Where a robot's cable harness climbs over the elbow housing, fast moves throw it sideways. A fender must limit that without gripping it.

- Datum: the rear mounting screw. x forward, z up, distances outward from the pad's face.
- Mounting: two M8 threads at (0, 0) and (32, 0), on a flat pad that ends about 13 mm above them. The screws must stay accessible from outside.
- Harness: Ø55. Its centreline comes from farther out, passes (146, 43) at 24 mm out, sloping there by 24° to the pad's face, then rises rearward and inward over the housing.
- At rest the harness must hang clear of the fender, by no more than 15 mm.
- Load: 100 N outward where the harness strikes.
- Surfaces must not chafe the sleeve. Indoor dust and splashes.
- Quantity: 600 a year.

At the given point the harness slopes by 24°, so it reaches 24 + 27.5 / cos 24° = 54 mm out. I put the fender's inner face at 62 mm and leave about 8 mm of free movement there. At the tip, some 12 mm farther forward along the harness, the slope takes another 5 to 6 mm. The tip's rounded edge gives back 0.7 mm, which leaves about 3 mm. The harness still hangs clear, but whoever lays it must check that gap.

The piece is 5 mm S235 with two right-angle bends: a foot on the pad, a ledge outward above the screws, and a plate standing up from the ledge. With the plate above them, both M8 heads stay open to a key.

From the plate a finger reaches forward and droops to x 154, 8 mm past the given point. The harness slopes outward, so it strikes the tip first. But for the inside one at its root, the finger's corners are rounded by 8 mm or more, and powder coating covers the laser-cut edges. Across the sheet's thickness, though, a square edge at the tip would chafe the sleeve even so. The edges on the harness's side are therefore rounded to 2 mm. That is done by machine on the flat blank, before bending and coating, so the round runs along the blank's whole outline on that side.

The finger's root is the weak place. There 100 N at the tip acts at 110 mm on a section 40 × 5 mm, which gives about 66 MPa. That is low enough for mild steel to spring back after each knock. But many knocks could start a crack in a sharp inside corner under the root. That corner has a radius of 4 mm, which ends 1 mm short of the bend. The radius also shortens the lever to 106 mm, and that makes up for the 3 % by which the rounded edges weaken the section.

The model, in CadQuery:

```python
"""Side bracket. The brief's datum, the rear screw at the pad's face, lies at (126, -136, 291) here; x is forward, z up and -y outward."""

import cadquery as cq

SHEET, BEND_R = 5, 5
CLEAR = {3: 3.4, 4: 4.5, 5: 5.5, 6: 6.6, 8: 9, 10: 11, 12: 13.5, 16: 17.5, 20: 22}
CASE_SIDE = -136
SIDE_SCREWS = [(126, 291), (158, 291)]

SIDE_SPAN, SIDE_KNEE, SIDE_OUT = (114, 170), 328, 62
SIDE_ROUND = 2  # on the edges of the sheet's underside, which is the harness's side at the finger

inner = CASE_SIDE - SIDE_OUT  # the finger's face toward the harness
outer = inner - SHEET
bend_out = BEND_R + SHEET
bend_end = SIDE_KNEE + BEND_R  # where the finger's flat begins
lap = 0.5  # the strip runs this far into the finger's flat

# The pad, the web and both bends
strip = (
    cq.Workplane("YZ", origin=(SIDE_SPAN[0], 0, 0))
    .moveTo(CASE_SIDE, 279)
    .lineTo(CASE_SIDE, SIDE_KNEE - bend_out)
    .tangentArcPoint((CASE_SIDE - bend_out, SIDE_KNEE), relative=False)
    .lineTo(inner + BEND_R, SIDE_KNEE)
    .tangentArcPoint((inner, bend_end), relative=False)
    .lineTo(inner, bend_end + lap)
    .lineTo(outer, bend_end + lap)
    .lineTo(outer, bend_end)
    .tangentArcPoint((outer + bend_out, SIDE_KNEE - SHEET), relative=False)
    .lineTo(CASE_SIDE - bend_out, SIDE_KNEE - SHEET)
    .tangentArcPoint((CASE_SIDE - SHEET, SIDE_KNEE - bend_out), relative=False)
    .lineTo(CASE_SIDE - SHEET, 279)
    .close()
    .extrude(SIDE_SPAN[1] - SIDE_SPAN[0])
)

# The flat with the finger
finger = (
    cq.Workplane("XZ", origin=(0, inner, 0))
    .polyline([
        (SIDE_SPAN[0], bend_end), (SIDE_SPAN[1], bend_end), (SIDE_SPAN[1], 338), (222, 338),
        (260, 304), (284, 328), (230, 372), (SIDE_SPAN[0], 384),
    ])
    .close()
    .extrude(SHEET)
)

piece = strip.union(finger)

# Corners of the outline: x, z, radius
pad_mid, finger_mid = CASE_SIDE - SHEET / 2, inner - SHEET / 2
for x, y, z, r in [
    (SIDE_SPAN[1], pad_mid, 279, 4),
    (SIDE_SPAN[1], finger_mid, 338, 4),
    (222, finger_mid, 338, 8),
    (260, finger_mid, 304, 8),
    (284, finger_mid, 328, 8),
    (230, finger_mid, 372, 20),
    (SIDE_SPAN[0], finger_mid, 384, 5),
    (SIDE_SPAN[0], pad_mid, 279, 4),
]:
    piece = piece.edges(cq.selectors.NearestToPointSelector((x, y, z))).fillet(r)

# Screw holes in the pad
screws = (
    cq.Workplane("XZ", origin=(0, CASE_SIDE + 1, 0))
    .pushPoints(SIDE_SCREWS)
    .circle(CLEAR[8] / 2)
    .extrude(SHEET + 2)
)
piece = piece.cut(screws)

# from the tip it runs on along the whole outline
piece = piece.edges(cq.selectors.NearestToPointSelector((272, inner, 316))).fillet(SIDE_ROUND)

result = piece
```
